- Purpose: joins the protective earth of a cable socket to a lead inside a pressure switch.
- Datum: the face of the plug.
- Mates with the earth contact of an EN 175301-803 form A socket, made for a flat blade 6.3 wide and 0.8 thick.
- The live blades beside it stand 10.3 high. Earth must connect first and part last.
- Held in plastic that is moulded round it, 2.8 thick, with a cover down to 5.8 below the face.
- An AWG24 copper lead is hooked on and soldered by hand below that cover; nothing may reach lower than 9.
- Current flows only in a fault, and the blade must not be the weakest point of the path.
- 20,000 a year.

The socket fixes the section, so this is flat 0.8 mm strip, 6.3 mm wide, blanked from C260 brass and tinned for soldering.

I make it 12.8 mm high. That is 2.5 mm above the live blades, so earth connects first. Corner chamfers of 1.3 mm lead it in.

In the plastic it narrows to a waist of 1.4 mm, so the moulding locks it against pull and push. This is its smallest section: 1.12 mm² of brass, which conducts better than the lead's 0.2 mm² of copper, since brass has over a quarter of copper's conductivity.

The lug below is 2.6 mm wide and ends at 8.3 mm. Its 1 mm eye is centred at 7 mm, clear of the cover, so the lead can be hooked before it is soldered. The upright also has a 1.6 mm hole and a small window near the face.

The part in CadQuery (millimetres):

```python
"""Earth blade."""

import cadquery as cq

LIP_T = 1.5
FLANGE_T = 1.3
SKIRT_H = 3
BLADE_T = 0.8
EARTH_W, EARTH_H, EARTH_CHAMFER = 6.3, 12.8, 1.3
DETENT_D, DETENT_DROP = 1.6, 4.4
WINDOW_W = 1.7
WINDOW_Z = 0.1
WINDOW_R = 0.4
EARTH_WINDOW_H = 1.8
ROOT_H, WAIST_W, LUG_W, LUG_L, EYE_D = 1.6, 1.4, 2.6, SKIRT_H + 2.5, 1  # the eye stands clear of the skirt for soldering
BASE_T = LIP_T + FLANGE_T


def blade_lug():
    """Below a blade: a waist that keys it in the plastic, and a solder lug."""
    waist = (
        cq.Workplane("XZ")
        .center(0, -(ROOT_H + BASE_T) / 2)
        .rect(WAIST_W, BASE_T - ROOT_H)
        .extrude(BLADE_T / 2, both=True)
    )
    lug = (
        cq.Workplane("XZ")
        .center(0, -BASE_T - LUG_L / 2)
        .rect(LUG_W, LUG_L)
        .extrude(BLADE_T / 2, both=True)
        .faces("<Z")
        .edges("|Y")
        .fillet(WINDOW_R)
    )
    eye = (
        cq.Workplane("XZ")
        .center(0, -BASE_T - LUG_L + LUG_W / 2)
        .circle(EYE_D / 2)
        .extrude(BLADE_T, both=True)
    )
    return lug.cut(eye).union(waist)


def blade_holes(height, window_h):
    detent = (
        cq.Workplane("XZ")
        .center(0, height - DETENT_DROP)
        .circle(DETENT_D / 2)
        .extrude(BLADE_T, both=True)
    )
    window = (
        cq.Workplane("XZ")
        .center(0, WINDOW_Z + window_h / 2)
        .rect(WINDOW_W, window_h)
        .extrude(BLADE_T, both=True)
        .edges("|Y")
        .fillet(WINDOW_R)
    )
    return detent.add(window).combine()


blade = (
    cq.Workplane("XZ")
    .center(0, (EARTH_H - ROOT_H) / 2)
    .rect(EARTH_W, EARTH_H + ROOT_H)
    .extrude(BLADE_T / 2, both=True)
    .faces(">Z")
    .edges("|Y")
    .chamfer(EARTH_CHAMFER)
    .union(blade_lug())
    .cut(blade_holes(EARTH_H, EARTH_WINDOW_H))
)

result = blade
```
